We ship a small air cylinder with two open M5 ports, and dirt must stay out until it is piped up. Each port needs a throw-away closure: 40,000 a year.

The port's mouth is the datum. It lies in a flat aluminium face and has a small countersink. Its centre is 6 mm from the end of the cylinder's body. The thread is M5 x 0.8 with a 4.2 mm core, tapped 5.5 mm deep. Packers push the closure in by thumb, without turning it. The fitter pulls it out by hand, possibly with gloves on, and nothing may stay behind in the thread.

It may stand up to 3 mm above the face. Anything that reaches sideways must stay within 18 mm of the port's centre. It sees no air pressure, only transport and storage. The mould has two parts and no slides.

It has to grip a thread without being screwed in, then come out whole, so I mould it in soft LDPE.

The stem is 4.2 mm across at the top, which fills the thread's core, and 3.5 mm long. Four fins, 0.5 mm wide, stand out to 5 mm, and the thread's crests bite into them. They taper toward the tip, so the plug starts easily. A 2.4 mm bore makes the stem hollow, with a wall of at most 0.9 mm that can yield.

A disc 9.3 mm across and 1.2 mm thick covers the countersink and stops the plug at the face.

For pulling, a tab 5.4 mm wide and 0.8 mm thick reaches 16 mm from the centre. That leaves 11 mm beyond the disc. Over the body there is less than 0.5 mm under it, too little for a gloved finger. So the packer must push the plug in with its tab pointing straight out past the body's end, where 10 mm of it hangs free to hold. Three low ribs on each side of its end give grip. The mould parts through the tab, and the gate sits on a pip in the disc's dimple, no higher than the rim.

The part in build123d (millimetres):

```python
"""Port plug. The disc lies on z = 0, the pull tab points to +x."""

from math import radians, tan
from build123d import *

EDGE_BREAK = 0.2
LEAD_IN = 0.3
PORT_THREAD = 5
PORT_PITCH = 0.8
PLUG_D = 9.3
PLUG_THICK = 1.2
PLUG_DISH_D = 6.5
PLUG_DIMPLE_D = 3
PLUG_DIMPLE_DEPTH = 0.4
PLUG_PIP_D = 1
PLUG_STEM_D = PORT_THREAD - PORT_PITCH  # fills the core of the M5 thread
PLUG_STEM_LENGTH = 3.5
PLUG_STEM_BORE = 2.4
PLUG_FIN_COUNT = 4  # soft fins that the crests of the thread bite into
PLUG_FIN_WIDTH = 0.5
PLUG_FIN_LAND = 1.5
PLUG_DRAFT = 1
TAB_WIDTH = 5.4
TAB_REACH = 16
TAB_THICK = 0.8  # fills easily over the tab's length
TAB_UNDERSIDE = 0.2
RIB_COUNT = 3
RIB_PITCH = 1
RIB_WIDTH = 0.7
RIB_HEIGHT = 0.2
RIB_FIRST = 13

lean = tan(radians(PLUG_DRAFT))
with BuildPart() as plug:
    with BuildSketch(Plane.XZ):
        Polygon(
            (0, 0),
            (PLUG_STEM_BORE / 2, 0),
            (PLUG_STEM_BORE / 2 + PLUG_STEM_LENGTH * lean, -PLUG_STEM_LENGTH),
            (PLUG_STEM_D / 2 - LEAD_IN, -PLUG_STEM_LENGTH),
            (PLUG_STEM_D / 2 - PLUG_STEM_LENGTH * lean, -PLUG_STEM_LENGTH + 2 * LEAD_IN),
            (PLUG_STEM_D / 2, 0),
            (PLUG_D / 2, 0),
            (PLUG_D / 2, PLUG_THICK - EDGE_BREAK),
            (PLUG_D / 2 - EDGE_BREAK, PLUG_THICK),
            (PLUG_DISH_D / 2, PLUG_THICK),
            (PLUG_DIMPLE_D / 2, PLUG_THICK - PLUG_DIMPLE_DEPTH / 2),
            (PLUG_DIMPLE_D / 2 - LEAD_IN, PLUG_THICK - PLUG_DIMPLE_DEPTH),
            (PLUG_PIP_D / 2 + EDGE_BREAK, PLUG_THICK - PLUG_DIMPLE_DEPTH),
            (PLUG_PIP_D / 2, PLUG_THICK),
            (0, PLUG_THICK),
            align=None,
        )
    revolve(axis=Axis.Z)

    # Fins on the stem, with a long lead-in
    root, tip = (PLUG_STEM_D + PLUG_STEM_BORE) / 4, 2 * LEAD_IN - PLUG_STEM_LENGTH
    for k in range(PLUG_FIN_COUNT):
        with BuildSketch(Plane.XZ.rotated((0, 0, 360 / PLUG_FIN_COUNT * k))):
            Polygon((root, 0), (root, tip), (PLUG_STEM_D / 2 - EDGE_BREAK, tip), (PORT_THREAD / 2, -PLUG_FIN_LAND), (PORT_THREAD / 2, 0), align=None)
        extrude(amount=PLUG_FIN_WIDTH / 2, both=True)

    # Pull tab
    with BuildSketch(Plane.XY.offset(TAB_UNDERSIDE)) as tab:
        with Locations((PLUG_DISH_D / 2, 0)):
            Rectangle(TAB_REACH - PLUG_DISH_D / 2, TAB_WIDTH, align=(Align.MIN, Align.CENTER))
        fillet(tab.vertices().group_by(Axis.X)[-1], LEAD_IN)
    extrude(amount=TAB_THICK)

    # Grip ribs, above and below
    with BuildSketch(Plane.XZ):
        for k in range(RIB_COUNT):
            with Locations((RIB_FIRST + k * RIB_PITCH, TAB_UNDERSIDE + TAB_THICK)):
                Trapezoid(RIB_WIDTH, RIB_HEIGHT, 45, align=(Align.CENTER, Align.MIN))
            with Locations((RIB_FIRST + k * RIB_PITCH, TAB_UNDERSIDE)):
                Trapezoid(RIB_WIDTH, RIB_HEIGHT, 45, rotation=180, align=(Align.CENTER, Align.MIN))
    extrude(amount=TAB_WIDTH / 2, both=True)

result = plug.part
```
